- Gives a hand-turned locking sleeve its thread on a drone's folding arm.
- The arm is an anodised aluminium tube, Ø40 with a 1.5 mm wall, which must not be weakened by holes here.
- Datum: the fold pivot, x outward. The hinge's fixed half ends at x 72.
- The sleeve has an M46 x 2 inside thread, 15 mm long. Locked, it spans x 80 to 95, and it may go 8 mm further inward. To fold the arm it backs off 18 mm and must keep at least 8 mm of engagement.
- Pull along the tube: up to 2.4 kN, from tightening by hand.
- Spray, rain and grit.
- Quantity: 4,000 a year.

With no holes allowed in the tube, the collar is bonded on. Its bore is 40.25 mm, which leaves about 0.12 mm all round for the adhesive.

The collar runs from x 74.5 to 108, 33.5 mm long. The inner end stays 2.5 mm clear of the hinge. Backed off 18 mm, the sleeve's thread starts at x 98. The collar's full thread ends at x 106.7, where the outer chamfer begins, so 8.7 mm is still engaged, against the 8 mm needed.

That length gives a bond of π x 40 x 33.5 = 4,200 mm². A pull of 2.4 kN puts only 0.6 MPa of shear on it.

I turn it from 6061-T6 in one chucking: outside, bore and thread, then part it off. The wall is 2.9 mm over the crests. The thread runs the full length, and 1.3 mm chamfers at both ends let the sleeve start easily after it has been taken off.

CAD program (build123d, mm):

```python
"""Lock collar. Bonded on the arm tube, threaded all along. z = 0 is its inner end, at x 74.5 from the fold pivot, and z points outward along the arm."""

from build123d import *

TUBE_D = 40
LOCK_D = 46
COLLAR_X = (74.5, 108)


def turned(*profile):
    """The profile (radius, z) revolved about z."""
    with BuildPart() as p:
        with BuildSketch(Plane.XZ):
            Polygon(*profile, align=None)
        revolve(axis=Axis.Z)
    return p.part


COLLAR_BORE, COLLAR_LENGTH = TUBE_D + 0.25, COLLAR_X[1] - COLLAR_X[0]

r, bore = LOCK_D / 2, COLLAR_BORE / 2
with BuildPart() as p:
    add(turned((bore, 0), (r - 1.3, 0), (r, 1.3), (r, COLLAR_LENGTH - 1.3), (r - 1.3, COLLAR_LENGTH), (bore, COLLAR_LENGTH)))

result = p.part
```
